- Sits on a stepper's shaft and drives a larger belt wheel at half the motor's speed.
- Datum for heights: the outer face of the mounting plate, from which the shaft stands out.
- Shaft: 8 mm, ending 13 mm above the datum, with a 0.5 mm deep flat along all of that length.
- Wheel: 30 teeth, HTD 5M, 67.7 mm away. Its only flange is on the plate's side and ends 2.5 mm above the datum.
- Belt: endless HTD 5M, 9 mm wide. It has to be kept from running off on the open side, and must go on after both pulleys are fixed.
- Cables cross above, from 15.5 mm up.
- Torque: 0.8 N m at 600 rpm, up to 1.5 N m when held.
- 80 a year, under a closed cover.

Half speed against 30 teeth means 15 teeth. The belt wraps about 160° of them, so six teeth share a pull of 0.8 N m / 11.9 mm = 67 N.

The wheel guards the belt on the plate's side, so the pinion needs a flange only on the outer side. It is 1.5 mm thick and stands 2.5 mm above the teeth. Set from 1.5 to 13.5 mm above the plate, the pinion leaves 9.5 mm between the two flanges for the 9 mm belt. With one flange each, the belt can be hooked behind this one and rolled onto the wheel. The cables stay 2 mm clear.

One M4 set screw presses on the shaft's flat. It enters through the floor of a tooth groove, where 5 mm of metal gives about seven turns, and a 5 mm screw sinks below the belt's teeth.

Aluminium bar is enough for this load. Teeth, flange and reamed 8 mm bore are cut in one set-up, so the teeth run true to the shaft.

The model, in CadQuery:

```python
"""Reducer pinion.

z = 0 is the flange's outer face, 13.5 mm above the mounting plate, and z runs toward the plate.
"""

import math
import cadquery as cq

belt_pitch = 5
cord_offset = 0.57
groove_d, groove_sink, flank_angle, tooth_tip_radius = 3.2, 0.6, 6, 0.5  # HTD 5M groove, 2.2 deep


def tip_radius(teeth):
    return teeth * belt_pitch / math.tau - cord_offset


motor_shaft_d = 8
pinion_teeth = 15
reducer_pulley_width = 12
reducer_flange = 1.5
reducer_rim = 2.5
reducer_screw_z = (reducer_pulley_width + reducer_flange) / 2


def toothed_body(teeth, width):
    """HTD 5M: round roots, flanks that open, and rounded tips."""
    radius, flank = tip_radius(teeth), math.radians(flank_angle)
    root = (radius - groove_sink - groove_d / 2 * math.sin(flank), groove_d / 2 * math.cos(flank))
    mouth = (root[0] + groove_d * math.cos(flank), root[1] + groove_d * math.sin(flank))
    groove = (
        cq.Workplane("XY")
        .moveTo(*root)
        .lineTo(*mouth)
        .lineTo(mouth[0], -mouth[1])
        .lineTo(root[0], -root[1])
        .threePointArc((radius - groove_sink - groove_d / 2, 0), root)
        .close()
        .extrude(width)
    )
    body = cq.Workplane("XY").circle(radius).extrude(width)
    for i in range(teeth):
        body = body.cut(groove.rotate((0, 0, 0), (0, 0, 1), i * 360 / teeth))
    return (
        body.edges("|Z")
        .filter(lambda edge: math.hypot(edge.Center().x, edge.Center().y) > radius - 0.01)
        .fillet(tooth_tip_radius)
    )


teeth = pinion_teeth
bore = motor_shaft_d

radius = tip_radius(teeth)
flange = cq.Workplane("XY").circle(radius + reducer_rim).extrude(reducer_flange)
shaft_hole = cq.Workplane("XY").circle(bore / 2).extrude(reducer_pulley_width)
screw_hole = cq.Workplane("YZ", origin=(0, 0, reducer_screw_z)).circle(4 / 2).extrude(radius)

result = toothed_body(teeth, reducer_pulley_width).union(flange).cut(shaft_hole).cut(screw_hole)
```
